A thumb presses this piece to free a stop catch inside a clamp lever. It slides upright in a 5 mm hole through the lever's top, which is 5.75 mm above the lever's mid-height. Underneath, the hole opens into a 6.5 mm pocket whose roof is 2.3 mm above mid-height. The sprung catch rests 1.3 mm above mid-height and must be pushed down 1.8 mm, with about 6 to 13 N. The piece must not come out at the top, must still be easy to find with a gloved thumb when fully pressed, and works bare in oil and scale.

It is a plain pin with a collar, so it is turned and parted from bar in one go. Stainless 420 can be hardened against wear from the catch and needs no coating, which thumbs would rub off.

The shank is 4.9 mm across, 0.1 mm under its hole, loose enough not to stick with dirt. A collar 6.2 mm across and 1 mm high fills the space between the resting catch and the pocket's roof. It keeps the button in, and the catch's own spring holds it up, so no second spring is needed.

The whole piece is 8.95 mm long. It stands 4.5 mm above the lever at rest and still 2.7 mm when pressed home, enough to feel. The top edge has a small chamfer for the thumb, and the underside is left flat, because the catch brings its own rounded hump.

The model, in FreeCAD:

```python
"""Release button. Origin: middle of its underside, which rests BUTTON_Z above the lever's mid-height."""

import FreeCAD as App
import Part
from FreeCAD import Vector

BREAK = 0.5
LEVER_H = 11.5
PAWL_Z = -2.7
HUMP_R = 2
PAWL_ROOF = 2.3
BUTTON_HOLE = 5
BUTTON_PROUD = 4.5
BUTTON_D = BUTTON_HOLE - 0.1
BUTTON_Z = PAWL_Z + 2 * HUMP_R
BUTTON_L = LEVER_H / 2 + BUTTON_PROUD - BUTTON_Z
COLLAR_D = 6.2
COLLAR_H = PAWL_ROOF - BUTTON_Z

button = Part.makeCylinder(BUTTON_D / 2, BUTTON_L)
top_edge = max(button.Edges, key=lambda e: e.CenterOfMass.z)
button = button.makeChamfer(BREAK / 2, [top_edge])
collar = Part.makeCylinder(COLLAR_D / 2, COLLAR_H)

result = button.fuse(collar).removeSplitter()
Part.show(result)
```
